Two hand-driven slides at right angles set a laser head over the seam. This part is the fixed half of each slide.

Heights are from its mounting face, widths from the slide's middle line.

- Mounting: four M5 threads in a 66 mm square.
- A cast-iron saddle, 80 mm square, travels 100 mm. Its underside runs at height 18. With its gib set, its socket is a 60 degree dovetail, 41.9 mm wide at that height and widening upward; the socket's roof is at 30.5.
- The feed screw's axis is at height 15. Its nut block, 22 mm wide, fills heights 4.5 to 30.5 and travels with the saddle.
- A bearing plate, 80 mm wide and 30 high, closes each end with two M4 screws at height 9, 48 mm apart.
- Load: head and hoses, 7 kg, about 0.3 m out from the mounting face. The inner slide also carries the outer one, about 2 kg at 0.07 m.
- Dry, dusty, moved a few times a day. 80 a year.

The length follows from the travel: 80 mm of saddle and 100 mm of stroke make 180 mm.

The base is milled from solid 6061. Bed, dovetail and screw channel are cut in one set-up, so the ways are parallel to each other. The aluminium stays bare under the iron saddle; with a few moves a day wear should be slow, which is to be tested.

The dovetail rises from the bed at 18 mm to 30 mm. Its top 5 mm are upright, so there is no sharp edge. A channel 24 mm wide runs through its middle for the 22 mm nut block. Its floor is at 4 mm, half a millimetre under the block.

The mounting screws sit in the bed beside the dovetail, their heads sunk so that the saddle passes over them. At 33 mm from the middle, a key reaches them past the overhang.

The head's 69 N at 0.3 m give 21 N·m, and the outer slide adds about 1. Over about 46 mm that is 480 N square to the bed. The flank leans at 60 degrees, so it must press with 480 / cos 60° = 960 N to give that, or 1.5 MPa on its 8.1 by 80 mm. This is far below the yield of 6061, but it is the pressure at which the wear has to be tested.

The part in CadQuery (millimetres):

```python
"""Slide base."""

import math
import cadquery as cq


def tan(angle):
    return math.tan(math.radians(angle))


def span(size, mid=0):
    return (mid - size / 2, mid + size / 2)


def grid(us, vs):
    return [(u, v) for u in us for v in vs]


G14 = 13.16  # G1/4 pipe thread, ISO 228
PITCH = {4: 0.7, 5: 0.8, 6: 1, 8: 1.25, 10: 1.5, 12: 1.75, G14: 1.337, 16: 2, 20: 2.5, 24: 3}
CLEAR = {4: 4.5, 5: 5.5, 6: 6.6, 8: 9, 10: 11, 12: 13.5, 16: 18, 20: 22}
CAP_HEAD = {4: 7, 5: 8.5, 6: 10, 8: 13, 10: 16, 12: 18}
SLIDE_L = 180
SLIDE_W = 80
SLIDE_BED = 18
SLIDE_CREST = 30
DOVETAIL, DOVETAIL_ANGLE, DOVETAIL_LAND = 50, 60, 5
SLIDE_CHANNEL = (24, 4)
SLIDE_SCREWS = grid(span(66), span(66))
SLIDE_END_SCREWS = grid(span(48), [9])


def core_of(d):
    return round(d - PITCH[d] + 0.01, 1)


def blind_thread(d, depth):
    drilled = depth + 3 * PITCH[d]
    core = core_of(d)
    return (
        cq.Workplane("XY")
        .polyline([(0, 0), (0, d / 2), (depth, d / 2), (depth, core / 2), (drilled, core / 2), (drilled + 0.3 * core, 0)])
        .close()
        .revolve(360, (0, 0), (1, 0))
    )


def sunk(d):
    return d + 0.5


def both_sides(half):
    return [*half, *((-u, v) for u, v in reversed(half))]


def dovetail_half(z):
    """Half the dovetail's width at this height."""
    return DOVETAIL / 2 + (z - SLIDE_CREST + DOVETAIL_LAND) / tan(DOVETAIL_ANGLE)


half = [(SLIDE_W / 2, 0), (SLIDE_W / 2, SLIDE_BED), (dovetail_half(SLIDE_BED), SLIDE_BED), (DOVETAIL / 2, SLIDE_CREST - DOVETAIL_LAND),
        (DOVETAIL / 2, SLIDE_CREST), (SLIDE_CHANNEL[0] / 2, SLIDE_CREST), (SLIDE_CHANNEL[0] / 2, SLIDE_CHANNEL[1])]
p = (
    cq.Workplane("YZ")
    .polyline(both_sides(half))
    .close()
    .extrude(SLIDE_L / 2, both=True)
    .copyWorkplane(cq.Workplane("XY", origin=(0, 0, SLIDE_BED)))
    .pushPoints(SLIDE_SCREWS)
    .cboreHole(CLEAR[5], CAP_HEAD[5] + 1, sunk(5))
)
for y, z in SLIDE_END_SCREWS:
    thread = blind_thread(4, 13).translate((-SLIDE_L / 2, y, z))
    p = p.cut(thread).cut(thread.mirror("YZ"))

result = p
```
